Six power devices on a lathe's speed board give off 22 W in still air, and this part must keep them within 55 K of it. A 0.3 mm silicone pad on their mounting plane insulates them from this part, as one of them has a live back. The board stands upright; the devices form a column at right angles to it, their M3 screws 19 mm off its surface and, from the board's middle, at 33, 14, 1.5, −11, −23.5 and −36 mm up. Measured from the devices' mounting plane, a wall is 43 mm away and the cover is 104 mm off the board, whose tracks under this part are live except for a strip 12 to 24 mm from that plane, with screw holes 18 mm out and 32 mm above and below the middle; 1,500 a year.

Still air needs upright fins and plenty of area. An extruded 6063 section gives both, and a saw cut every 90 mm makes the part, with the fins running vertically on the upright board.

The base is 5 mm thick and carries ten fins, 2 mm thick, 26 mm long and 9 mm apart. That leaves 7 mm gaps for the air. The surface comes to about 0.07 m², so at 7 W/m²K the rise is 22 / (7 × 0.07) = 45 K. The devices' backs cover 0.00115 m² of the pad, which at 1 W/mK adds 22 × 0.0003 / (1 × 0.00115) = 6 K on average. That makes 51 K and leaves 4 K for a device that gives off more than its share.

The section reaches 31 mm from the mounting plane and 96 mm off the board, so air can pass at the wall and at the cover. Only a 5 mm wide foot touches the board, from 15.5 to 20.5 mm off the mounting plane, in the middle of the strip without live tracks. Everything else stays 4 mm above it. A foot that filled the 12 mm strip from edge to edge would have no distance to the live tracks on either side; this one keeps 3.5 mm from them, and still has 1 mm of metal on each side of its M3 holes.

Six M3 holes in the base take the devices, and two in the foot hold it to the board.

The part in CadQuery (millimetres):

```python
"""Heat sink. x = 24 is the devices' mounting plane, y runs up the board from its middle, and z = 1.6 is the board's surface."""

import cadquery as cq

BOARD_T = 1.6
SINK_X, SINK_L, SINK_H, SINK_BASE, SINK_FIN, SINK_FOOT = (24, 55), 90, 96, 5, (2, 9), (39.5, 44.5, 4)  # fins: thickness and pitch; the foot keeps 3.5 from live tracks
SINK_SCREWS = [(42, y) for y in (-32, 32)]
POWER_Z = 19
POWER_PARTS = [(y, BOARD_T + POWER_Z) for y in (33, 14, 1.5, -11, -23.5, -36)]


def sink_section():
    """Only its foot stands on the board, between the live tracks."""
    (face, tips), (toe, heel, lift), (t, pitch), root = SINK_X, SINK_FOOT, SINK_FIN, SINK_X[0] + SINK_BASE
    fins = [point for top in range(15, SINK_H + 1, pitch) for point in ((root, top - t), (tips, top - t), (tips, top), (root, top))]
    return [(x, BOARD_T + z) for x, z in ((face, lift), (toe, lift), (toe, 0), (heel, 0), (heel, 2 * lift), (root, 2 * lift), *fins[:-1], (face, SINK_H))]


sink = cq.Workplane("XZ").polyline(sink_section()).close().extrude(SINK_L / 2, both=True)

power_holes = (
    cq.Workplane("YZ", origin=(SINK_X[0], 0, 0))
    .pushPoints(POWER_PARTS)
    .circle(3 / 2)
    .extrude(SINK_BASE)
)
screw_holes = (
    cq.Workplane("XY")
    .pushPoints(SINK_SCREWS)
    .circle(3 / 2)
    .extrude(BOARD_T + 2 * SINK_FOOT[2])
)

result = sink.cut(power_holes).cut(screw_holes)
```
